Design a servo's output: the last gear and the shaft that leaves the case. Heights are from the shaft's lower end.

- Two 6 x 10 x 2.5 bearings, at 0 to 2.5 and 12.2 to 14.7. The cover must lift off by hand.
- Driving pinion: 11 teeth, module 0.5, shift +0.4, 10.5 mm away, at 5.39 to 9.54. Ratio 31:11.
- The wheel above that pinion comes within 3.42 mm of this axis.
- Cover's top at 15.4, with a 6.1 mm hole. Above it, horns need the 25-tooth, 5.9 mm spline up to 19.5, and an M3 thread.
- Sensor below: a 2 mm D shaft reaching up to 2.7, turned through a separate coupling that must keep its angle.
- Stop: a hardened 2 x 6 mm pin, 2.1 mm over its knurl, at 5.5 mm radius, its top at 11.9.

Stalled it carries 2.94 N m with 147 N sideways at the tip. 3,000 a year.

Gear and shaft are one piece, so no joint has to carry 2.94 N m. The teeth see 2.94 N m / 7.75 mm = 379 N, hence case-hardened 16MnCr5 and a 4 mm face with 31 teeth.

The journals are ground to 5.99 mm and slide in both bearings, which lets the cover come off by hand. Collars of 6.6 mm between them set 0.1 mm of end play; they pass the neighbouring wheel by 0.12 mm. Fillets join collar and gear, 0.5 mm below the gear and only 0.2 mm above it. When the shaft lifts by its end play, the wheel's underside is only 9.54 - 9.3 - 0.1 = 0.14 mm above the gear's face. At that height a 0.5 mm fillet would reach 3.45 mm from the axis and the wheel's teeth reach 3.42 mm, so they would rub. The 0.2 mm fillet reaches 3.31 mm, which leaves 0.11 mm there.

At the spline's root the shaft is 5.3 mm across round the M3 thread, and twists at about 112 MPa. The lower end has a 4 mm socket, 3 mm deep, with a keyway so that the coupling fits one way only. The stop pin's hole is blind, 3.4 mm deep, and its floor sets the pin's height.

It is turned from both ends, hobbed, splined on an indexer, hardened and ground. The gear's upper side round the stop pin's hole, and the hole itself, are masked against carburising, so that they stay soft enough for the pin's knurl to bite.

The model, in FreeCAD:

```python
"""Output gear. The origin is the shaft's lower end; capital names ending in _Z are heights from the servo's base, 11.5 mm lower."""

import math
import FreeCAD as App
import Part
from FreeCAD import Vector

EDGE = 0.2  # at the thread's mouth, and where the journal tapers to the spline
LEAD_IN = 0.3  # on the shaft's lower end, the socket and the stop pin's hole
DECK_Z = 14
OUTPUT_WHEEL = (0.5, 31, -0.4)  # module, teeth, shift
PRESSURE_ANGLE, BACKLASH = 20, 0.015
FLOAT = 0.03
OUTPUT_FACE = 4
BREAK = 0.1
SPLINE_TEETH, SPLINE_D, SPLINE_ROOT_D, SPLINE_LAND, TIP_Z, TIP_D, TIP_L = 25, 5.9, 5.3, 0.12, 31, 4.8, 0.8
HORN_THREAD_L, HORN_CORE_D, RUN_OUT_Z, RUN_OUT_L = 6, 2.5, 26.6, 0.4
COLLAR_R = (0.5, 0.2)  # fillets below and above the gear; the neighbouring wheel's teeth pass close over the upper one
BEARING_BORE = 6
BEARING_W = 2.5
COLLAR_D = 6.6
SHAFT_Z, OUTPUT_Z, UPPER_BEARING_Z = DECK_Z - BEARING_W, 16.8, 23.7
JOURNAL_D, END_PLAY = BEARING_BORE - 0.01, 0.1  # the shaft slides into both bearings, so the cover lifts off by hand
STOP_R = 5.5
STOP_D = 2
STOP_Z = 17.4
COUPLING_D = 4
COUPLING_L = 3
KEYWAY = (1.2, 0.9)


def polar(r, degrees):
    return Vector(r * math.cos(math.radians(degrees)), r * math.sin(math.radians(degrees)), 0)


def circles_at(shape, d, z):
    return [e for e in shape.Edges if isinstance(e.Curve, Part.Circle)
            and abs(2 * e.Curve.Radius - d) < 0.001 and abs(e.Curve.Center.z - z) < 0.001]


def tip_d(gear):
    module, teeth, shift = gear
    return module * (teeth + 2 + 2 * shift)


def root_d(gear):
    module, teeth, shift = gear
    return module * (teeth - 2.5 + 2 * shift)


def half_tooth(gear, r, backlash):
    """Half the angle that an involute tooth fills at radius r, in degrees."""
    module, teeth, shift = gear
    alpha, pitch_r = math.radians(PRESSURE_ANGLE), module * teeth / 2
    thickness = module * (math.pi / 2 + 2 * shift * math.tan(alpha)) - backlash
    roll = math.acos(min(pitch_r * math.cos(alpha) / r, 1))
    return math.degrees(thickness / (2 * pitch_r) + math.tan(alpha) - alpha - math.tan(roll) + roll)


def arc(*points):
    return Part.Arc(*points).toShape()


def tangent_arc(start, tangent, end):
    """An arc that leaves start along the unit vector tangent."""
    chord = end - start
    along = Vector(chord).normalize()
    middle = start + (tangent + along) * (chord.Length / (2 * (1 + tangent.dot(along))))
    return arc(start, middle, end)


def curve(points):
    spline = Part.BSplineCurve()
    spline.interpolate(points)
    return spline.toShape()


def toothed(gear):
    """A gear's outline with a tooth on +x."""
    module, teeth, shift = gear
    pitch = 360 / teeth
    inner, outer = root_d(gear) / 2, tip_d(gear) / 2
    start = inner + 0.4 * module
    flank = [(r, half_tooth(gear, r, BACKLASH)) for r in (start + (outer - start) * k / 4 for k in range(5))]
    foot = pitch / 2 - 0.06 * pitch
    fillets, flanks = [], []
    for side in (-1, 1):
        flanks.append(curve([polar(r, side * a) for r, a in flank]))
        fillets.append(tangent_arc(polar(inner, side * foot), polar(1, side * (foot - 90)), polar(start, side * flank[0][1])))
    tip = arc(*(polar(outer, k * flank[-1][1]) for k in (-1, 0, 1)))
    root = arc(*(polar(inner, a) for a in (foot, pitch / 2, pitch - foot)))
    edges = [fillets[0], flanks[0], tip, flanks[1], fillets[1], root]
    return Part.Face(Part.Wire([edge.rotated(Vector(0, 0, 0), Vector(0, 0, 1), k * pitch) for k in range(teeth) for edge in edges]))


def spline_outline():
    """Futaba 25T: vee grooves of 95 degrees, with a groove on +x."""
    pitch, land = 360 / SPLINE_TEETH, math.degrees(SPLINE_LAND / SPLINE_D)
    corners = ((SPLINE_ROOT_D, 0), (SPLINE_D, pitch / 2 - land), (SPLINE_D, pitch / 2 + land))
    points = [polar(d / 2, k * pitch + a) for k in range(SPLINE_TEETH) for d, a in corners]
    return Part.Face(Part.makePolygon(points + points[:1]))


def shaft_profile():
    """Radius and height of the shaft, from the lower journal to the spline's foot."""
    journal, collar = JOURNAL_D / 2, COLLAR_D / 2
    shoulder_z = UPPER_BEARING_Z - END_PLAY
    taper_end = SPLINE_D / 2 + (journal - SPLINE_D / 2) * BREAK / (EDGE + BREAK)
    corners = [(journal - LEAD_IN, SHAFT_Z), (journal, SHAFT_Z + LEAD_IN), (journal, DECK_Z), (collar, DECK_Z),
               (collar, shoulder_z), (journal, shoulder_z), (journal, RUN_OUT_Z - EDGE), (taper_end, RUN_OUT_Z)]
    return [(r, z - SHAFT_Z) for r, z in corners]


def countersunk_hole(position, r, mouth_r, depth, angle):
    """The tool for a hole that goes down from position."""
    down = Vector(0, 0, -1)
    sink = Part.makeCone(mouth_r, 0, mouth_r / math.tan(math.radians(angle / 2)), position, down)
    return Part.makeCylinder(r, depth, position, down).fuse(sink)


length, gear_z, spline_z = TIP_Z - SHAFT_Z, OUTPUT_Z - SHAFT_Z, RUN_OUT_Z - SHAFT_Z
spline_l = length - spline_z

profile = [Vector(r, 0, z) for r, z in [(0, 0), *shaft_profile(), (0, spline_z), (0, 0)]]
shaft = Part.Face(Part.makePolygon(profile)).revolve(Vector(0, 0, 0), Vector(0, 0, 1), 360)
wheel = toothed(OUTPUT_WHEEL).translated(Vector(0, 0, gear_z)).extrude(Vector(0, 0, OUTPUT_FACE))

# the cone that tapers the spline's tip, carried on down to the spline's foot
tip_cone = Part.makeCone(TIP_D / 2 + spline_l * (SPLINE_D - TIP_D) / 2 / TIP_L, TIP_D / 2, spline_l, Vector(0, 0, spline_z))
spline = spline_outline().translated(Vector(0, 0, spline_z)).extrude(Vector(0, 0, spline_l)).common(tip_cone)
run_out = Part.makeCone(SPLINE_D / 2 - FLOAT, SPLINE_ROOT_D / 2 - FLOAT, RUN_OUT_L, Vector(0, 0, spline_z))

gear = shaft.fuse(wheel).removeSplitter()
for z, r in zip((0, OUTPUT_FACE), COLLAR_R):
    gear = gear.makeFillet(r, circles_at(gear, COLLAR_D, gear_z + z))
gear = gear.fuse(spline.fuse(run_out)).removeSplitter()

for tool in (
    countersunk_hole(Vector(0, 0, length), 1.5, 1.5 + EDGE, HORN_THREAD_L, 90),
    Part.makeCylinder(HORN_CORE_D / 2, length),
    Part.makeCylinder(COUPLING_D / 2, COUPLING_L),
    Part.makeCone(COUPLING_D / 2 + LEAD_IN, COUPLING_D / 2, LEAD_IN),
    Part.makeBox(COLLAR_D, *KEYWAY, Vector(0, -KEYWAY[0] / 2, 0)),
    countersunk_hole(Vector(STOP_R, 0, gear_z + OUTPUT_FACE), STOP_D / 2, STOP_D / 2 + LEAD_IN, OUTPUT_Z + OUTPUT_FACE - STOP_Z, 118),
):
    gear = gear.cut(tool)

result = gear.removeSplitter()
Part.show(result)
```
